Arms on a sheet-lifting tool are made of 25 mm aluminium tubes with 3 mm walls, joined by hand-set swivels. This part grips one tube and forms one side of a swivel.

- One M10 screw, square to the swivel's face, passes through this part into a threaded neighbour. It is tightened to 20 N m and pulls 10 kN. Its head and its spring washer are both 16 mm across.
- That one screw has to grip the tube and lock the swivel together.
- Between the two faces, 1 mm apart, sits a double-tapered ring. It is 21 mm across at this part's face, narrows at 10 degrees a side and enters 4 mm.
- The tube lies parallel to the face, as near the screw as it can.
- The swivel must hold 40 N m at any angle.
- Loosened, the part slides and turns on its tube. Overtightening must not crush the tube.
- Oil, knocks. 1,200 a year.

At 1,200 a year an extruded section is worth its die: each clamp is a 28 mm slice of 6061, bored, rounded and slit.

The tube's axis is 19 mm from the screw's. That leaves about 1.2 mm between the 10.5 mm screw hole and the 25.05 mm bore. The body is 32 mm thick, so 3.5 mm of wall goes round the tube. A slit runs from the screw's end into the bore, and the screw closes it on its way to the neighbour. The slit is only 1.5 mm wide, so the legs meet before the tube is crushed.

The face has a taper socket 5 mm deep, 1 mm more than the ring enters, so the cones seat and not the bottom. With 10 kN and a friction of 0.2 they hold about 54 N m.

The washer and head sit in a 17 mm counterbore, 4 mm deep. The screw's end is rounded to a 14 mm radius, so the swivel turns without corners sweeping past its neighbour.

The model, in build123d:

```python
"""Swivel clamp."""

import math
from collections import namedtuple
from build123d import *

DOWN = (Align.CENTER, Align.CENTER, Align.MAX)
LEAD_IN = 0.5
Thread = namedtuple("Thread", "d pitch drill clear")
M10 = Thread(10, 1.5, 8.5, 10.5)
ARM_D = 25
Clamp = namedtuple("Clamp", "bore thick offset")
SWIVEL = Clamp(ARM_D + 0.05, 32, 19)
CLAMP_WIDTH, CLAMP_EDGE, CLAMP_HEAD_D, CLAMP_HEAD_DEPTH = 28, 2, 17, 4
CLAMP_SLIT = 1.5  # overtightened, the legs meet before the tube is crushed
TAPER_D = 21
TAPER_ANGLE = 10
TAPER_DEPTH = 5
TAPER_CORNER = 1


def flat_hole(d, depth):
    Cylinder(d / 2, depth, align=DOWN, mode=Mode.SUBTRACT)


def lead_in(d, size=LEAD_IN):
    Cone(d / 2, d / 2 + size, size, align=DOWN, mode=Mode.SUBTRACT)


def taper_radius(depth):
    return TAPER_D / 2 - depth * math.tan(math.radians(TAPER_ANGLE))


def taper_socket():
    """The room for one half of a taper ring, below z = 0."""
    with BuildPart() as part:
        Cone(taper_radius(TAPER_DEPTH), taper_radius(0), TAPER_DEPTH, align=DOWN)
        fillet(part.edges().sort_by(Axis.Z)[0], TAPER_CORNER)
    return part.part


def end_face(x, y=0, z=0):
    """A place on a face that looks along x, away from the middle."""
    return Plane((x, y, z), z_dir=(math.copysign(1, x), 0, 0))


def clamp_section(clamp, tail=0):
    """A swivel clamp seen along its tube; tail is stock at the screw's end."""
    with BuildSketch() as section:
        with Locations((clamp.offset, clamp.thick / 2)):
            Circle(clamp.thick / 2)
            Rectangle(clamp.offset + CLAMP_WIDTH / 2 + tail, clamp.thick, align=(Align.MAX, Align.CENTER))
    return section.sketch


clamp = SWIVEL
tapped = False

with BuildPart() as part:
    extrude(Plane.YZ * clamp_section(clamp), CLAMP_WIDTH / 2, both=True)
    fillet([edge for face in part.faces().filter_by(Axis.X) for edge in face.edges() if edge.center().Y > 1 - CLAMP_WIDTH / 2], CLAMP_EDGE)
    with BuildSketch() as corners:
        Rectangle(2 * CLAMP_WIDTH, CLAMP_WIDTH, align=(Align.CENTER, Align.MAX))
        Circle(CLAMP_WIDTH / 2, mode=Mode.SUBTRACT)
    extrude(corners.sketch, clamp.thick, mode=Mode.SUBTRACT)
    with Locations(Plane.XY.reverse()):
        add(taper_socket(), mode=Mode.SUBTRACT)
    with Locations(*[end_face(x * CLAMP_WIDTH / 2, clamp.offset, clamp.thick / 2) for x in (-1, 1)]):
        flat_hole(clamp.bore, CLAMP_WIDTH / 2 + 1)
        lead_in(clamp.bore)
    with Locations((0, 0, clamp.thick / 2)):
        Box(2 * CLAMP_WIDTH, 2 * clamp.offset, CLAMP_SLIT, mode=Mode.SUBTRACT)
        flat_hole(M10.clear, clamp.thick)
    with Locations((0, 0, clamp.thick)):
        if tapped:
            Hole(M10.d / 2)
        else:
            CounterBoreHole(M10.clear / 2, CLAMP_HEAD_D / 2, CLAMP_HEAD_DEPTH)

result = part.part
```
